- Half of a toy robot's left forearm, on the side toward the body. With its outer mate it encloses an elbow hinge and holds the hand.
- Datum: the elbow axis on the joint plane x = 0; z toward the upper arm, y to the rear when the arm hangs, in mm.
- The upper arm's hub on the elbow axis is 7 wide, centred on x = 0, with an 8.2 bore. Its drum is 22 across and 15 wide.
- A rubber washer, 8.2 x 11 x 2, lies on this side of the hub and works at 1.55 thick.
- The upper arm is 11 thick and leaves at 20 to 95 degrees from z, toward -y.
- 2.6 x 8 screws enter from this side, at the elbow axis and at (y, z) = (2, -27). The mate's bosses that take them are 5.2 across. At the elbow the boss ends 2.5 short of the joint plane, at the other screw on it.
- The hand's wrist is 13 wide in x and 16 in y. It has two flanges, with 2.3 between them, centred on z = -37. The hand is fixed. Its thumb springs from this side, up to z = -41.
- Load: 20 N on the fingertips, 75 from the axis.
- 100,000 a year.

Closing this shell has to make the hinge as well as the arm. I use white ABS, moulded with the pull along the elbow axis, so journal, screw tubes and wrist seat all form without slides.

The journal grows from this half and passes right through the hub. It bears on a band 2.2 mm wide and 8 mm across; for draft it is slightly thicker at its root and thinner at its tip. A collar stands 5.05 mm from the middle: half the hub plus the squeezed washer. The elbow screw runs inside the journal and pulls the halves to a fixed stop, so the friction does not depend on the worker's torque.

At the wrist a 2 mm bulkhead drops between the hand's flanges, with 0.15 mm on each face at the joint plane. Draft thickens it, which leaves about 0.07 mm at the flanges' edges, 8.5 mm deeper. The hand is trapped and needs no fastener.

The notch for the upper arm ends at 20 and 95 degrees, and its edges are the stops. The fingertip load is 1.5 N m there, shared with the other half. The wall is about 1.8 mm, and the raised cuff and the rim of the elbow disc are cored from inside to match. A cavity that followed only the forearm's plain skin would leave the cuff about 3.8 mm thick and the rim up to 5 mm; both would show sink marks and slow the cycle. The bulkhead runs on to the cuff's wall. It has to fill the gap between the hand's flanges, and draft brings its root to 2.3 mm. That is 1.3 times the wall it meets, where about 0.6 times is usual in ABS, so I expect a sink line across the cuff. I would look for it on the first mouldings; a fine texture etched into the mould there, and into the mate's, would help to hide it. The cuff's edge slopes back toward its outer face to clear the thumb.

CAD program (CadQuery, mm):

```python
"""Left inner forearm."""

import math
import cadquery as cq


def tan(degrees):
    return math.tan(math.radians(degrees))


def rect(u0, u1, v0, v1):
    return [(u0, v0), (u1, v0), (u1, v1), (u0, v1)]


DRAFT = 0.75  # bosses, ribs and cut edges
SKIN_DRAFT = 2.5  # sculpted faces, at their parting
WASHER_ROOM = 1.55
SPIGOT = 1.0  # a screw boss enters its mate so far
SEAT = 1.6  # plastic under a screw's head
SCREW = dict(clear=2.8, boss=5.2, well=5.4, tube=8.0)  # pan-head tapping screw 2.6 x 8
BEND = (20, 95)
JOURNAL, BAND_W, HUB_W, COLLAR_D = 8, 2.2, 7, 11  # the friction hinge; it runs on a band in the middle
LINK_SIZE = (15, 11)
FOREARM_ROWS = [  # z, then (y, x) from the top to the underside
    (-41, (-18, 8), (-11, 17), (10, 17), (17, 8)),
    (-24, (-19, 8), (-12, 17.5), (12, 17.5), (19, 8)),
    (-6, (-20, 10), (-12, 17.5), (12, 17.5), (19, 9)),
    (6, (-18, 10), (-11, 16.5), (10, 16.5), (16, 9)),
    (15, (-10, 10), (-7, 13.5), (6, 13.5), (9, 10))]
CUFF_ROWS = [
    (-43, (-19.3, 11), (-10, 19), (10, 19), (18.3, 11)),
    (-35, (-20, 11), (-10, 19.2), (10, 19.2), (19.3, 11)),
    (-31, (-18, 8), (-11, 16.5), (11, 16.5), (17.5, 8))]
FOREARM_SCREW = (2, -27)
WRIST = (6.5, 8, -36, -38)  # half width, half height; z of the bulkhead


def grown(points, by):
    """The polygon with every side moved outward."""
    after = [*points[1:], points[0]]
    turn = math.copysign(1, sum(a[0] * b[1] - b[0] * a[1] for a, b in zip(points, after)))
    out = []
    for a, p, b in zip([points[-1], *points], points, after):
        m, n = (cq.Vector(q[1] - o[1], o[0] - q[0], 0).normalized() * turn for o, q in ((a, p), (p, b)))
        step = (m + n) * (by / (1 + m.dot(n)))
        out.append((p[0] + step.x, p[1] + step.y))
    return out


def slab(points, start, end, draft=DRAFT):
    """A rib, pad or window: the (y, z) outline at its start, growing by the draft toward its end."""
    return (
        cq.Workplane("YZ").workplane(offset=start)
        .polyline(points).close()
        .workplane(offset=end - start)
        .polyline(grown(points, abs(end - start) * tan(draft))).close()
        .loft(ruled=True)
    )


def turned(at, profile):
    """A solid of revolution along x from (radius, level) points."""
    return (
        cq.Workplane("XY", origin=(0, at[0], at[1]))
        .polyline([(level, r) for r, level in profile]).close()
        .revolve(360, (0, 0, 0), (1, 0, 0))
    )


def rod(at, d, start, end, draft=DRAFT):
    """A round boss: d across at its start, growing by the draft toward its end."""
    return turned(at, [(0, start), (d / 2, start), (d / 2 + abs(end - start) * tan(draft), end), (0, end)])


def bspline(poles, degree):
    """The clamped B-spline of these poles, with even knots."""
    spans = len(poles) - degree
    knots = [0] * degree + list(range(spans + 1)) + [spans] * degree
    points, tangents = [], []
    for t in range(spans + 1):
        k = min(t, spans - 1) + degree
        d = poles[k - degree:k + 1]
        for r in range(1, degree + 1):
            if r == degree:
                tangents.append((d[1] - d[0]) * (degree / (knots[k + 1] - knots[k])))
            low = k - degree + r
            d = [
                d[j] + (d[j + 1] - d[j]) * ((t - knots[low + j]) / (knots[k + 1 + j] - knots[low + j]))
                for j in range(len(d) - 1)
            ]
        points.append(d[0])
    if degree == 3:  # curvature is continuous, so the end tangents are enough
        tangents = [tangents[0], tangents[-1]]
    return cq.Edge.makeSpline(
        points, tangents=tangents, parameters=[float(t) for t in range(spans + 1)], scale=False
    )


def even(rows):
    """Rows at even steps, on curves that pass through the given ones and never overshoot them."""
    steps = [math.hypot(b[0] - a[0], max(abs(v - u) for u, v in zip(a[1:], b[1:]))) for a, b in zip(rows, rows[1:])]
    rates = [[(v - u) / h for u, v in zip(a, b)] for a, b, h in zip(rows, rows[1:], steps)]
    slopes = [
        rates[0],
        *([2 * p * q / (p + q) if p * q > 0 else 0 for p, q in zip(a, b)] for a, b in zip(rates, rates[1:])),
        rates[-1],
    ]
    out, count = [], 2 * len(rows) + 2
    for i in range(count):
        s, k = i * sum(steps) / (count - 1), 0
        while k < len(steps) - 1 and s > steps[k]:
            s, k = s - steps[k], k + 1
        t, h = s / steps[k], steps[k]
        out.append([
            (1 + 2 * t) * (1 - t) ** 2 * a + t * (1 - t) ** 2 * h * p + t * t * (3 - 2 * t) * b + t * t * (t - 1) * h * q
            for a, b, p, q in zip(rows[k], rows[k + 1], slopes[k], slopes[k + 1])
        ])
    return out


class Form:
    """One half of a sculpted body, standing on its parting plane.

    crease: the length over which the corners are rounded; without it the outline is one smooth curve. ruled: the rows are creases too.
    shut: which of the two ends are closed by a wall."""

    def __init__(self, rows, crease=0.0, ruled=False, shut=(True, True), wall=1.8):
        self.rows, self.crease, self.ruled, self.shut, self.wall = rows, crease, ruled, shut, wall

    def table(self, off, ends):
        """The rows moved out by "off" square to the skin, and shortened at each end."""
        spans = [(s, min(u for u, _ in c), max(u for u, _ in c), max(h for _, h in c)) for s, *c in self.rows]
        flat = []
        for k, (s, *corners) in enumerate(self.rows):
            a, b, (_, u0, u1, top) = spans[max(k - 1, 0)], spans[min(k + 1, len(spans) - 1)], spans[k]
            d0, d1, dh = (off * min(math.hypot(1, (b[i] - a[i]) / (b[0] - a[0])), 2.2) for i in (1, 2, 3))
            wide, high = max(1 + (d0 + d1) / (u1 - u0), 0.1), max(1 + dh / top, 0.1)
            row = [s]
            for u, h in corners:
                row += [(u0 + u1 + d1 - d0) / 2 + (u - (u0 + u1) / 2) * wide, h * high]
            flat.append(row)
        for way, cut in zip((1, -1), ends):
            flat = flat[::way]
            s = flat[0][0] + way * cut
            while way * (flat[1][0] - s) < 0.5:
                flat.pop(0)
            t = max((s - flat[0][0]) / (flat[1][0] - flat[0][0]), 0)
            flat[0] = [s, *(u + (v - u) * t for u, v in zip(flat[0][1:], flat[1][1:]))]
            flat = flat[::way]
        return flat if self.ruled else even(flat)

    def section(self, row, lean, reach):
        def place(u, h):
            return cq.Vector(h, u, row[0] + lean * h)

        def near(p, q):
            return p + (q - p) * min(self.crease / (q - p).Length, 0.4)

        corners = list(zip(row[1::2], row[2::2]))
        out = math.copysign(tan(SKIN_DRAFT), corners[0][0] - corners[-1][0])
        corners = [
            (corners[0][0] + out * abs(corners[0][1]), 0),
            *corners,
            (corners[-1][0] - out * abs(corners[-1][1]), 0),
        ]
        poles = points = [place(*c) for c in corners]
        if self.crease:
            poles = [points[0]]
            for a, p, b in zip(points, points[1:], points[2:]):
                poles += [near(p, a), p, near(p, b)]
            poles.append(points[-1])
        base = [points[-1]]
        if reach:
            base += [place(corners[k][0], -reach) for k in (-1, 0)]
        base.append(points[0])
        return cq.Wire.assembleEdges([
            bspline(poles, 3 if self.crease else 2),
            *(cq.Edge.makeLine(a, b) for a, b in zip(base, base[1:])),
        ])

    def solid(self, off=0.0, ends=(0.0, 0.0), reach=0.0):
        """The body, grown by "off"; it reaches so far past its parting. Both end faces lean in, for draft."""
        rows = self.table(off, ends)
        first, last = rows[0][0], rows[-1][0]
        sections = [self.section(r, tan(1.2) * (first + last - 2 * r[0]) / (last - first), reach) for r in rows]
        return cq.Workplane(obj=cq.Solid.makeLoft(sections, self.ruled))

    def within(self, feature):
        """A boss or rib, cut off in the middle of the wall."""
        ends = tuple(self.wall / 2 if shut else -1.0 for shut in self.shut)
        return feature.intersect(self.solid(-self.wall / 2, ends, 45.0))

    def top(self, at):
        """The skin's height over a point."""
        line = cq.Edge.makeLine(cq.Vector(5, *at), cq.Vector(50, *at))
        return max(v.X for v in line.intersect(self.solid().val()).Vertices())


def head_tube(at, joint, wall):
    """The tube that a screw's head sinks into; it reaches over the end of the nut boss."""
    return rod(at, SCREW["tube"], joint - SPIGOT, wall + 6)


def head_well(at, joint, wall):
    socket, clear, well = SCREW["boss"] / 2 + 0.1, SCREW["clear"] / 2, SCREW["well"] / 2
    mouth, seat, out = joint - (SPIGOT + 0.1), joint + SEAT, wall + 8
    return turned(at, [
        (0, mouth), (socket + 0.2, mouth), (socket, joint), (clear, joint), (clear, seat),
        (well, seat), (well + (out - seat) * tan(DRAFT), out), (0, out)])


FOREARM = Form(FOREARM_ROWS, crease=5, shut=(False, True), wall=1.8)
CUFF = Form(CUFF_ROWS, ruled=True, shut=(False, False), wall=1.8)

# Drawn on the +x side; the inner half takes the screws' heads.
wide, high, back, front = WRIST
wall = FOREARM.top((0, 0))

half = FOREARM.solid().union(CUFF.solid())
half = half.union(turned((0, 0), [
    (0, 10), (12.5, 10), (12, wall), (10.5, wall + 1.2), (6.5, wall + 1.2), (6, wall + 0.4), (0, wall + 0.4)]))
half = half.cut(FOREARM.solid(-FOREARM.wall, (-3.0, FOREARM.wall), 1.0))

# cuff and elbow disc are cored to the forearm's wall, and the cuff is cut back over the thumb
half = half.cut(CUFF.solid(-CUFF.wall, (0.0, 0.0), 1.0).translate((0, 0, -0.5)))  # set back, to keep the wall at the cuff's sloping shoulder
half = half.cut(turned((0, 0), [
    (5, 10), (10.7, 10), (10.2, wall - 0.9), (9.8, wall - 0.6), (7.7, wall - 0.6), (5, wall - 2.4)]))  # under the disc's rim, round the collar
half = half.cut(
    cq.Workplane("XZ")
    .polyline([(-1, -43.3), (20, -39.5), (20, -46), (-1, -46)]).close()
    .extrude(25, both=True)
)

half = half.union(CUFF.within(slab(rect(-22, 22, front, back), 0, 20, 0.55)))  # bulkhead
half = half.cut(slab(rect(-high - 0.1, high + 0.1, front - 1, back + 1), wide + 0.1, -1))


def side(bend, off):
    """One edge of the link, bent so far."""
    s, c = math.sin(math.radians(bend)), math.cos(math.radians(bend))
    return [(-r * s - off * c, r * c - off * s) for r in (7, 32)]


edge = LINK_SIZE[1] / 2 + 0.02
notch = [*side(BEND[0], -edge), (-30, 25), *side(BEND[1], edge)[::-1]]
half = half.cut(slab(notch, LINK_SIZE[0] / 2 + 0.3, -1))  # the link swings in this notch

# friction hinge at the origin: a screw through the journal closes the halves, and squeezes a rubber washer against the link's hub
joint, face, r = SPIGOT - HUB_W / 2, HUB_W / 2 + WASHER_ROOM, JOURNAL / 2
half = half.union(FOREARM.within(rod((0, 0), COLLAR_D, face, wall + 4)))
half = half.union(turned((0, 0), [
    (0, face), (r + 0.05, face), (r, BAND_W / 2), (r, -BAND_W / 2), (r - 0.1, -HUB_W / 2), (0, -HUB_W / 2)]))
half = half.cut(head_well((0, 0), joint, wall))

# screw boss: the tube for the head
skin = FOREARM.top(FOREARM_SCREW)
half = half.union(FOREARM.within(head_tube(FOREARM_SCREW, 0, skin)))
half = half.cut(head_well(FOREARM_SCREW, 0, skin))

result = half.mirror("YZ")
```
